In each large joint of our tea-serving robot, a wire tube runs through the middle and must turn with the output flange. Please design the piece that joins the two.

Take the flange's outer face as zero, positive inward. The flange has a recess 36 mm across and 1.5 deep, with six M2 threads on a 29.5 mm circle. Behind it a 19 mm bore runs on to at least +20. The tube is 15 mm outside and its end sits at zero. A plastic wire bush is pushed in from outside: its shank is 13.27 mm across and 7.5 long, and its 18.2 mm collar seats at -2.5. Between zero and -2.5 nothing may stand outside the bush's collar except the screw heads.

The tube is 143 mm long and has a bearing near its far end. Loads are only seal drag and twisting wires. Grease lies behind the flange. We need 300 a year.

The hub has to centre the tube, hold it square and give the bush a mouth. All of that is round, so it is turned from 303 stainless bar, which cuts cleanly and does not rust in steam.

A thin disc, 35.98 mm across and 1.5 thick, fills the recess with 0.02 of play and centres the tube. Six 2.4 mm holes take the M2 screws.

Behind the disc an 18 mm boss passes the 19 mm bore with 0.5 mm all round. The tube is pressed into it, 0.03 tight, over 15 mm. That is one tube diameter, enough to keep a long tube square. It stops on a step at zero.

In front a nose of 18 mm stands out 2.5 mm, bored to 13.2. The bush is 0.07 tight in it and runs on into the tube, so no steel edge faces the wires. The nose stays within the bush's collar.

The nose is as wide as the boss for strength. The tube's seat behind it is 14.97 mm across, so with a nose of the tube's own 15 mm only a ring 0.015 mm wide would join the nose and its step to the disc, and it would tear off in the lathe or when the tube is pressed home. At 18 mm outside there is 1.5 mm of steel there, and the bush's 18.2 mm collar still covers it.

The part in build123d (millimetres):

```python
"""Large tube hub. The flange's outer face, the brief's zero, lies at Z = -78.5 here; +Z points inward."""

import math
from types import SimpleNamespace
from typing import NamedTuple
from build123d import *

SHOULDER_OFFSET = 140.5
THREAD = {d: SimpleNamespace(pitch=p, clear=c, head=h, sink=s, key=k, flats=f) for d, p, c, h, s, k, f in [
    (2, 0.4, 2.4, 3.8, 4.3, 1.5, 4), (2.5, 0.45, 2.9, 4.5, 5, 2, 5), (3, 0.5, 3.4, 5.5, 6, 2.5, 5.5), (4, 0.7, 4.5, 7, 7.5, 3, 7),
    (5, 0.8, 5.5, 8.5, 9, 4, 8), (6, 1, 6.6, 10, 11, 5, 10), (8, 1.25, 9, 13, 14.5, 6, 13), (10, 1.5, 11, 16, 17.5, 8, 16),
    (12, 1.75, 13.5, 18, 20, 10, 18), (16, 2, 17.5, 24, 26, 14, 24), (20, 1.5, 22, 30, 33, 17, 30)]}  # M20 has the fine pitch
RECESS, FLANGE_T, SPANNER_GAP = 4, 5, 5  # keyhole coupling
RIM_SLANT = 15
POST_H = 30
FIT = 0.02
LEAD_IN = 0.4
PRESS = 0.01
TUBE_PRESS = 0.03
HUB_T = 1.5
HUB_L = 15
WAVE_SPRING_H = 2
NOSE_L = 2.5
STANDOFF_H = 12
SPACER_H = 6
ENCODER_T = 1
BOARD_T = 2
DISC_T, DISC_LAND, ENCODER_GAP = 1.5, 2.5, 1.4  # 0.5 of air over the sensors
POLE_W, TRACK_PITCH = 1.28, 3.6  # of the iC-MU sensor's master and nonius tracks
WHEEL_T = 2
WHEEL_LIFT = 0.5
LINING_T = 1


class Terminal(NamedTuple):
    """A side-entry screw block on a driver board. mouth: the angle that it opens to; tie: how far in front of it its wires are tied down."""
    x: float
    y: float
    mouth: float
    pitch: float
    wire: float
    tie: float = 0

    @property
    def place(self):
        return Pos(self.x, self.y) * Rot(0, 0, self.mouth)


def module(**sizes):
    """One size of joint module, with the sizes that follow from the given ones."""
    m = SimpleNamespace(**sizes)
    m.mount = m.side - RECESS
    m.face = m.mount - m.offset
    m.ring_z = m.face + FLANGE_T + SPANNER_GAP
    m.bolt_reach = m.bolt_l - m.washer_t
    m.keyhole, m.slot = m.washer + 0.4, THREAD[m.bolt].clear
    m.gear_end = m.gear_seat + m.gear_pilot_l
    m.wave_z = m.gear_end - 0.5 - m.wave_w
    m.wave_end = m.wave_z + m.wave_w + m.wave_hub
    m.web = m.gear_end + 1
    m.lip_z = m.web + m.seal_w
    m.spring_z = m.lip_z + 1
    m.bearing_z = m.spring_z + WAVE_SPRING_H
    m.sleeve_z = m.deck - 6
    m.rear_z = m.sleeve_z - m.bearing_w
    m.wheel_z = m.deck + WHEEL_LIFT
    m.clutch_z = m.wheel_z - LINING_T - WAVE_SPRING_H
    m.groove_z = m.clutch_z - m.clip_t
    m.collar_z = m.wheel_z + WHEEL_T + LINING_T
    m.collar = max(m.clutch, m.disc_bore + 2 * DISC_LAND)
    m.shaft_end = m.collar_z + 4
    m.encoder_z = m.deck + STANDOFF_H
    m.discs = m.encoder_z - ENCODER_GAP - DISC_T, m.encoder_z + ENCODER_T + ENCODER_GAP
    m.sensor_r = m.pole_pairs * POLE_W / math.pi - TRACK_PITCH / 2
    m.board_z = m.encoder_z + ENCODER_T + SPACER_H
    m.tube_end = m.board_z + BOARD_T + 1 + NOSE_L
    m.bush_l = m.tube / 2
    m.post_top = m.deck + POST_H
    m.journal, m.track, m.wave_seat = m.shaft + PRESS, m.shaft - 1, m.shaft - 2
    m.groove_w = m.clip_t + 0.1
    m.wire_flat = m.stator / 2 + 1
    m.lock_angle = m.twist / 2 + 1.5
    m.side_face = Plane((m.mount, 0, 0), x_dir=(0, 0, 1), z_dir=(1, 0, 0))
    m.rim_plane = Plane(Pos(0, 0, m.rim) * Rot(0, -RIM_SLANT, 0))
    return m


LARGE = module(
    name="Large", offset=SHOULDER_OFFSET, barrel=116, neck=113.4, side=66, front=-65.5, rim=46.5, top=78, crotch=4, crease=-38, crease_r=95, cap_edge=5, facet=34,
    cap_wall=2.5, band_bore=108.3, trough=0, gate_w=36,
    pilot=109, bolts=12, bolt=4, bolt_l=14, washer=9, washer_t=1, bolt_circle=97, twist=10, wall=4.5, rib_rings=(19.5, 40), window=14,
    # Size 25 long-cup strain wave unit, 107 x 52, ordered with a hollow rigid wave generator and a dowelled hollow output
    gear=107, gear_bore=107.4, gear_pilot=67, gear_pilot_l=3, gear_body=85, gear_out=73, cup=64, out_z=-69, gear_z=-43, gear_seat=-26, race_w=13, wave_w=11, wave_hub=6.5,
    gear_circle=96, gear_screws=10, gear_screw=5, gear_screw_l=45, gear_sunk=7.5, dowel=4, dowel_l=12, out_circle=56, out_screw=6, out_screw_l=12, hub=36,
    bush_seat=13.2, bush_bore=10,
    tube=15, tube_seat=21, tube_bearing_w=4, tube_race=17,  # 6702 bearing
    shaft=25, shaft_bore=19, bearing=37, bearing_w=7, race=28.8, seal_bore=28, seal=35, seal_w=4,  # 6805 bearings
    clutch_bore=28, clutch=38, clutch_newtons=250, plate_groove=39, hub_groove=26.6, clip_t=1.5, clip_w=3.2,  # DIN 472 and DIN 471 grooves
    stator=85, stator_bore=52, stator_z=-5, stack=23, winding=6, rotor_seat=28,  # frame size 85 x 23
    pin_r=35, star=40, spoke_root=13, spoke_blend=12,
    plate_z=28, plate_screw=4, deck=40, post_r=47, spacer_r=46, disc=56, disc_bore=41, pole_pairs=64, board=102,
    sockets={"bus in": (29, -8), "bus out": (-5, 25), "brake": (-17, 32), "encoder": (-34, -6)},
    terminals={"power in": Terminal(30, 6, 0, 5, 2.6), "power out": Terminal(7, 26, 0, 5, 2.6, 16), "motor": Terminal(-20, -24, 180, 5, 1.8), "wrist out": Terminal(-21, -8, 90, 3.5, 1.6, 10)},
    lane=1.4, loop_h=12.8,
    ratio=120, rated=135, peak=200, speed=150)  # 1.5 N m x 120 x 0.75, at 3000 rpm; the gear bears 140 on average and 217 at peak
FLIP = Rot(180, 0, 0)


def polar(r, angle):
    return r * math.cos(math.radians(angle)), r * math.sin(math.radians(angle))


def ring(d, count, start=0.0):
    return [polar(d / 2, start + k * 360 / count) for k in range(count)]


def below(z):
    """A face at height z that looks down."""
    return Plane(Pos(0, 0, z) * FLIP)


def outline(corners):
    """A polygon. A third number breaks its corner: a chamfer, or a radius if it is negative."""
    points = [c[:2] for c in corners]
    area = sum(a[0] * b[1] - a[1] * b[0] for a, b in zip(points, points[1:] + points[:1]))
    with BuildSketch() as s:
        Polygon(*(points if area > 0 else points[::-1]), align=None)
        for x, y, size in (c for c in corners if len(c) == 3 and c[2]):
            corner = s.vertices().sort_by_distance((x, y, 0))[0]
            chamfer(corner, size) if size > 0 else fillet(corner, -size)
    return s.sketch


def turned(corners, mode=Mode.ADD, on=Plane.XY):
    """Revolves a half section of (radius, height) corners about the normal of a plane."""
    revolve(on.location * (Plane.XZ * outline(corners)), Axis(on.origin, on.z_dir), mode=mode)


class Holes(NamedTuple):
    """Like holes in one face. kind: drill, flat (bottomed), tap or ream; sink: a counterbore's diameter and depth."""
    face: Plane
    spots: list
    d: float
    depth: float
    kind: str = "drill"
    blind: bool = False
    sink: tuple = (0, 0)

    @property
    def pilot(self):
        """Diameter and depth of the drill."""
        if self.kind == "tap":
            pitch = THREAD[self.d].pitch
            return round(self.d - pitch + 0.001, 2 if self.d < 3 else 1), self.depth + 1.7 * pitch * self.blind
        if self.kind == "ream":
            return round(self.d - 0.2, 1), self.depth + self.blind
        return self.d, self.depth

    def seats(self, lift=0.0):
        """Where the screws' heads bear."""
        return [self.face.location * Pos(x, y, lift - self.sink[1]) for x, y in self.spots]


def drill(*patterns):
    """Cuts hole patterns into the part that is being built."""
    for h in patterns:
        d, depth = h.pilot
        steps = [(h.sink[0] / 2, 0), (h.sink[0] / 2, -h.sink[1])] * bool(h.sink[0]) + [(h.d / 2, -h.sink[1]), (h.d / 2, -h.depth)]
        if h.blind and h.kind in ("tap", "ream"):
            steps += [(d / 2, -h.depth), (d / 2, -depth)]
        point = 0.3 * d * (h.blind and h.kind != "flat")
        with BuildPart(mode=Mode.PRIVATE) as tool:
            turned([(0, 0), *steps, (0, -depth - point)])
        add([tool.part.moved(h.face.location * Pos(x, y)) for x, y in h.spots], mode=Mode.SUBTRACT)


def revolved(corners, *patterns):
    """A turned piece with its holes."""
    with BuildPart() as p:
        turned(corners)
        drill(*patterns)
    return p.part


def hub_section(m):
    """The steel disc in the output flange that the wire tube is pressed into. Its nose takes a bush for the wires, which turn with it.
    The nose is as wide as the boss, so that enough steel joins it to the disc round the tube's seat."""
    bore, boss, rim, seat = m.bush_seat / 2, m.tube / 2 + 1.5, (m.hub - FIT) / 2, (m.tube - TUBE_PRESS) / 2
    return [(bore, m.face - NOSE_L, 0.2), (boss, m.face - NOSE_L, 0.3), (boss, m.face), (rim, m.face), (rim, m.face + HUB_T, LEAD_IN),
            (boss, m.face + HUB_T), (boss, m.face + HUB_L, LEAD_IN), (seat, m.face + HUB_L, 0.3), (seat, m.face), (bore, m.face)]


def hub_holes(m):
    return Holes(below(m.face), ring(m.hub - 6.5, 6), THREAD[2].clear, HUB_T)


result = revolved(hub_section(LARGE), hub_holes(LARGE))
```
